Please design the front panel of a small wooden toy robot's body. It's the surface that the buyer sees first, so it carries the print, and a child pushes it on by hand without glue. We need 50,000 a year.

Measure from the middle of its lower edge. Two upright side panels, 2.5 mm thick, meet its back at x = ±19.75; each has tabs 6.4 mm high, centred at heights 4.4 and 36.8. The body's floor sends in one tab, 7.5 mm wide and 2.5 thick, centred at x = 0 and height 2.35. The lid, 2.5 mm thick, lies on top at height 46 and has a notch 7.4 mm wide, open to the front, over the panel's middle.

A hand pressing on the lid can put 15 N on this panel, which passes it to the floor. Dry rooms only.

The panel has to locate four side tabs, the floor and the lid, and show a clean printed face. Plywood of 2.5 mm, cut by laser, does this in one flat outline.

The slots for the sides are 2.65 mm wide, which takes the thickest sheet, and 6.3 mm high, so the 6.4 mm tabs grip by their cut edges. The floor's slot is 7.4 mm wide for the same reason. A width of 45 mm leaves 1.4 mm of wood outside the side slots.

At the top, one tab 7.5 mm wide and 2.5 mm long enters the lid and ends flush with it; its corners are cut back by 0.3 mm so that a child finds the notch.

Under the 15 N press the panel sits on the floor's tab: 15/(7.4 × 2.5) = 0.8 MPa, which is little for wood. The thinnest place is the 1.0 mm strip under the floor's slot. A downward press bears on the slot's upper edge, so that strip takes none of it.

The part in FreeCAD (millimetres):

```python
"""Chest."""

import FreeCAD as App
import Part
from FreeCAD import Vector

PLY = 2.5
SLOT = PLY + 0.15  # takes the thickest sheet; a tab grips by its cut edges
GRIP = 0.1  # tab over slot, with the kerf set by a trial cut in each lot of sheet
LEAD = 0.3  # lead-in of the tab, at both corners
TORSO_W, TORSO_H = 45, 46
SIDE_X = 18.5  # inner face of a side
SIDE_TAB, SIDE_TAB_Z = 6.3, (4.4, 36.8)
MIDDLE_TAB = 7.4
FLOOR_Z = 1.1


def tab(width, length=PLY):
    """A tab for a slot of that width; it stands on the origin and points along +y."""
    half = (width + GRIP) / 2
    points = [(-half, 0), (half, 0), (half, length - LEAD), (half - LEAD, length), (LEAD - half, length), (-half, length - LEAD), (-half, 0)]
    outline = Part.makePolygon([Vector(x, y, 0) for x, y in points])
    return Part.Face(outline).extrude(Vector(0, 0, PLY))


def slot(x, y, width, height):
    """A cutter through the sheet, centred on x, y."""
    return Part.makeBox(width, height, PLY, Vector(x - width / 2, y - height / 2, 0))


chest = Part.makeBox(TORSO_W, TORSO_H, PLY, Vector(-TORSO_W / 2, 0, 0))
chest = chest.fuse(tab(MIDDLE_TAB).translated(Vector(0, TORSO_H, 0))).removeSplitter()
slots = [slot(side * (SIDE_X + PLY / 2), z, SLOT, SIDE_TAB) for side in (-1, 1) for z in SIDE_TAB_Z]
slots.append(slot(0, FLOOR_Z + PLY / 2, MIDDLE_TAB, SLOT))
chest = chest.cut(slots)

result = chest
Part.show(result)
```
